Inside a plasma etcher, a ceramic ring holds the wafer down. Three M4 socket head screws fix it to its rods, and their steel heads stand on the ring's upper face, in the plasma. Chlorine and fluorine would attack them and spread metal over the wafers. Cover them.

From the ring's face as z = 0, each head is 7 mm across and 4 mm high. The ring is 28 mm wide round each screw. Above, nothing comes near. The ring moves 35 mm up and down at 20 mm/s, always level.

The covers must come off by hand for cleaning and must not trap air when the chamber is pumped. With three in each machine, we use 90 a year.

The cover has to stand chlorine and fluorine plasma, so it is alumina, like the ring it stands on. It is machined before firing and left as fired: nothing on it needs a tight fit, so grinding would only add cost.

It is a plain cap, 14 mm across and 8 mm high, that rests over the head by its own weight of about 4 g. The ring moves slowly and stays level, so it needs no thread or clip, and it lifts off with two fingers.

The pocket is 7.5 mm wide and 4.5 mm deep. That leaves 0.25 mm round the head and 0.5 mm over it, so the cap stands on its rim and not on the screw. The unground rim does not seal, and the pocket pumps out under it. The wall is 3.25 mm and the roof 3.5 mm thick. The upper edge is rounded by 1 mm.

The part in CadQuery (millimetres):

```python
"""Screw cap."""

import cadquery as cq

bore = cq.Workplane("XY").circle(3.75).extrude(4.5)

result = (
    cq.Workplane("XY")
    .circle(7)
    .extrude(8)
    .faces(">Z")
    .edges()
    .fillet(1)
    .cut(bore)
)
```
